This pin is the pivot of a folding drone arm and also holds the hinge's spring and cams together. Heights count from the seat of its head, in a recess 5.3 mm wide and 1.5 mm deep under the lower ear, out of which nothing may stand: above come the ear's 3.1 mm hole, the arm's 3.2 mm hole from 1.5 to 2.8, a turning cam with a 3.25 mm bore, and a fixed steel cam with the same bore, a 45° conical seat that would meet a 3 mm shank at 17.35, and an M2.5 thread from 18.2 to 20.9. The spring pulls on it with 50 N, and 73 N while the arm swings; it is fitted from below by hand tool, works outdoors in grease, and 120,000 are needed a year.

At 120,000 a year a headed pin with a rolled thread wastes almost no metal. Stainless steel 304 heads well and needs no plating outdoors.

The shank is 3 mm across and runs 17.35 mm from the head to a 45° shoulder. Tightening stops when the shoulder meets the cam's seat, so the screw can't squeeze the plastic fork onto the arm.

Above the shoulder a 2.2 mm neck gives the thread a clean start. The thread's core, about 1.95 mm across, is the weakest section: 73 N / 3.0 mm² = 24 MPa from the spring, far below the steel's yield. The M2.5 thread fills the cam's 2.7 mm. It carries a patch of thread locker, so that vibration and the swinging arm can't unscrew the pin.

The head is 5 mm wide and 1.4 mm high, so it stays inside its recess. A 1.5 mm hexagon, 1.2 mm deep, takes the key.

The part in FreeCAD (millimetres):

```python
"""Hinge pin, head down; z = 0 is the arm's underside, 1.5 above the seat of the head."""

import math

import FreeCAD as App
import Part
from FreeCAD import Vector

PIN_D, PIN_HEAD, PIN_SEAT, PIN_SHOULDER, PIN_THREAD = 3, (5, 1.4), -1.5, 15.85, 2.5  # the shoulder seats in the fixed cam, so the fork is not drawn shut
THREAD_LOW = 16.7
THREAD_TOP = 19.4


def turned(profile):
    """A round piece about z from its section (radius, z)."""
    points = [Vector(r, 0, z) for r, z in profile]
    face = Part.Face(Part.makePolygon(points + points[:1]))
    return face.revolve(Vector(0, 0, 0), Vector(0, 0, 1), 360)


(head, high), tip, neck = PIN_HEAD, THREAD_TOP, PIN_THREAD / 2 - 0.15
pin = turned([(0, PIN_SEAT - high), (head / 2 - 0.3, PIN_SEAT - high), (head / 2, PIN_SEAT - high + 0.3), (head / 2, PIN_SEAT), (PIN_D / 2, PIN_SEAT),
              (PIN_D / 2, PIN_SHOULDER), (neck, PIN_SHOULDER + PIN_D / 2 - neck), (neck, THREAD_LOW), (PIN_THREAD / 2, THREAD_LOW),
              (PIN_THREAD / 2, tip - 0.25), (PIN_THREAD / 2 - 0.25, tip), (0, tip)])

corner = 0.75 / math.cos(math.pi / 6)  # for a 1.5 mm key
hexagon = [Vector(corner * math.cos(i * math.pi / 3), corner * math.sin(i * math.pi / 3), PIN_SEAT - high) for i in range(6)]
socket = Part.Face(Part.makePolygon(hexagon + hexagon[:1])).extrude(Vector(0, 0, 1.2))

result = pin.cut(socket)
Part.show(result)
```
